This part is the floor and sides of a rack drawer that holds 22.7 kg of leads and tools. Separate front and back walls are joined to it.

Datum: x from the centre, y back from the rear of the drawer's face, z up from the unit's lower edge.

- The slides' inner faces are at x ±204.5, on a line at z 24.5, with 4.8 mm blind rivets at y 40, 190 and 340.
- The housing's walls are at x ±217.5. Its front lip hangs down to z 213.25.
- The front wall's front plane is y 0, and it sits inside this part. The back wall's front face is y 369. Its 1 mm flanges lap outside the sides and must pass the slides.
- The loaded floor may not sag below z 0.

Inside we need 360 mm of width and 180 mm of height, with nothing for leads to snag on. Keep it under 3 kg. Indoors; 3,000 a year.

One U-shaped sheet gives floor and sides without a seam. In 1 mm DC01 it weighs about 2.4 kg; 1.5 mm would make it 3.6 kg.

The U is 405 mm wide outside, which leaves 2 mm to each slide. Embossed seats, 12 mm across at the top, bridge that gap at the rivets. Elsewhere the gap takes the back wall's flanges. Inside, each seat is a hollow 2 mm deep, so the 1.4 mm rivet heads lie below the surface and catch nothing.

The floor's underside is at z 5, as room to sag, and the sides rise to z 210. That gives 403 mm of width and 204 mm of height inside. The top edges fold outward by 11.5 mm, which stiffens them, turns the raw edge away from hands and leaves 3.5 mm to the housing.

The sheet starts at y 1, so it can't stand proud of the front wall, and ends at y 368, clear of the back wall's bends. A turret punch cuts it and forms the seats before folding.

CAD program (CadQuery, mm):

```python
"""Box."""

import cadquery as cq

T = 1.5  # 16 gauge
W = 438
SLIDE_W = 13  # as mounted: such slides take a side space of 12.7 to 13.5
SLIDE_Z = 24.5
RIVET_HOLE = 5  # the rivet swells to fill it, so the slides can't slip
BOX_RIVETS = (40, 190, 340)
BOX_T = 1
BOX_W, BOX_L, BOX_TOP, BOX_RIM, RIM_R = 405, 370, 210, 12.5, 4
BOX_Z = 5  # room for the loaded floor to sag
EMBOSS_D, EMBOSS_H = 12, W / 2 - T - SLIDE_W - BOX_W / 2  # seats for the slides

t = BOX_T
side, rim, rear = BOX_W / 2, BOX_W / 2 - t + BOX_RIM, BOX_L - 2 * t
seats = [(y, SLIDE_Z) for y in BOX_RIVETS]

# Half of the bent sheet; the inside radius is one thickness.
# It ends behind the front wall's plane, so that the face lies flat on that
box = (
    cq.Workplane("XZ", origin=(0, rear, 0))
    .moveTo(0, BOX_Z)
    .lineTo(side - 2 * t, BOX_Z)
    .tangentArcPoint((2 * t, 2 * t))
    .lineTo(side, BOX_TOP - 2 * t)
    .tangentArcPoint((t, t))
    .lineTo(rim, BOX_TOP - t)
    .lineTo(rim, BOX_TOP)
    .lineTo(side + t, BOX_TOP)
    .tangentArcPoint((-2 * t, -2 * t))
    .lineTo(side - t, BOX_Z + 2 * t)
    .tangentArcPoint((-t, -t))
    .lineTo(0, BOX_Z + t)
    .close()
    .extrude(rear - t)
)
box = box.edges("|Z").edges(">X").fillet(RIM_R)

# Embossed seats that stand out to the slide
cone = cq.Solid.makeCone(EMBOSS_D / 2 + EMBOSS_H, EMBOSS_D / 2, EMBOSS_H)


def cones(x):
    """The seats' cones, with their wide ends at x."""
    return (
        cq.Workplane("YZ", origin=(x, 0, 0))
        .pushPoints(seats)
        .eachpoint(lambda loc: cone.moved(loc), useLocalCoordinates=True)
    )


box = box.union(cones(side)).cut(cones(side - t))
rivet_holes = (
    cq.Workplane("YZ", origin=(side + EMBOSS_H, 0, 0))
    .pushPoints(seats)
    .circle(RIVET_HOLE / 2)
    .extrude(-t)
)
box = box.cut(rivet_holes)

result = box.mirror("YZ", union=True)
```
